Fingers pull this lever to work a bicycle's rim brake through a wire.

Origin: the handlebar's axis at the lever bracket, with x outward along the bar and y away from it.
- Pivot: a 5 mm screw at (8, 42), square to x and y, across a 7.2 mm slot in the bracket.
- Wire: ends in a 7 mm barrel nipple at (8, 66) and leaves inboard along x. It must be replaceable without dismantling the lever.
- Grip: 15 mm radius, from x = 14 outward. The lever swings 33° toward it.

The fingers pull 180 N at x = 70, which puts 465 N on the wire. A fall must not leave a sharp end. Outdoor use; 40,000 a year.

The lever is a 6061-T6 forging, lacquered. Its head is 6.6 mm thick, so it turns in the 7.2 mm slot with 0.3 mm each side. The pivot hole is 5.1 mm.

From the head, an oval blade curves outward to x = 90. It is 7 to 9 mm thick and widens to 14 mm under the fingers, to spread the pressure. A 13 mm ball ends it safely. The tightest section lies where head meets blade, about 8 x 6.6 mm and 35 mm from the load: 180 × 35 / 70 = 90 MPa.

The nipple sits in a 7.2 mm cross hole. A 2 mm slit, sawn from the inboard side in the middle plane, lets the wire swing as the lever turns. A second 2 mm slot opens one cheek above the hole, so a new wire drops in sideways.

CAD program (CadQuery, mm):

```python
"""Brake lever."""

import cadquery as cq

DRAFT = 4
LEVER_PIVOT = (8, 42)
NIPPLE = (8, 66)
LEVER_THICK = 6.6
LEVER_HEAD = [(1.5, 35.5, 6), (15, 35.5, 6), (20, 53, 8), (40, 59, 2), (40, 65, 2), (24, 66, 10), (14, 74, 6),
              (0, 74, 6), (0, 52, 5)]
LEVER_BLADE = [(27, 61, 7, 5), (42, 62, 9, 11), (60, 65, 7.5, 14), (78, 72, 7, 14), (90, 79, 7, 12)]  # x, y, thick, high


def outline(corners):
    """A face from its corners: x, y, radius."""
    points = [c[:2] for c in corners]
    face = cq.Sketch().polygon(points + points[:1])
    for x, y, r in corners:
        if r:
            face = face.reset().vertices(cq.selectors.NearestToPointSelector((x, y, 0))).fillet(r)
    return face.reset()


def slab(face, above, edge=1):
    """A forged plate with draft both ways from the parting at z = 0, and rounded edges."""
    half = cq.Workplane("XY").placeSketch(face).extrude(above, taper=DRAFT).faces(">Z").edges().fillet(edge)
    return half.mirror("XY", union=True)


WIRE_SLOT, WIRE_SAW, WIRE_SAW_END = 2, 32, (-7, 74)  # the wire drops in through one cheek and swings in a slit


def lever_forging():
    sections = [
        cq.Workplane("YZ", origin=(x, y, 0)).ellipse(thick / 2, high / 2).val()
        for x, y, thick, high in LEVER_BLADE
    ]
    blade = cq.Workplane(obj=cq.Solid.makeLoft(sections))
    tip = cq.Workplane("XY", origin=(*LEVER_BLADE[-1][:2], 0)).sphere(6.5)
    return blade.union(tip).union(slab(outline(LEVER_HEAD), LEVER_THICK / 2))


bores = (
    cq.Workplane("XY", origin=(0, 0, -4))
    .pushPoints([LEVER_PIVOT]).circle(5.1 / 2).extrude(8)
    .pushPoints([NIPPLE]).circle(7.2 / 2).extrude(8)  # for a 7 barrel nipple
)

wire_slit = (
    cq.Workplane("XY")
    .center(WIRE_SAW_END[0], WIRE_SAW_END[1] + 10)
    .slot2D(20 + WIRE_SAW, WIRE_SAW, 90)
    .extrude(WIRE_SLOT / 2, both=True)
)

wire_entry = cq.Workplane("XY", origin=(*NIPPLE, 0)).box(WIRE_SLOT, 12, LEVER_THICK, centered=(True, False, False))

result = lever_forging().cut(bores).cut(wire_slit).cut(wire_entry)
```
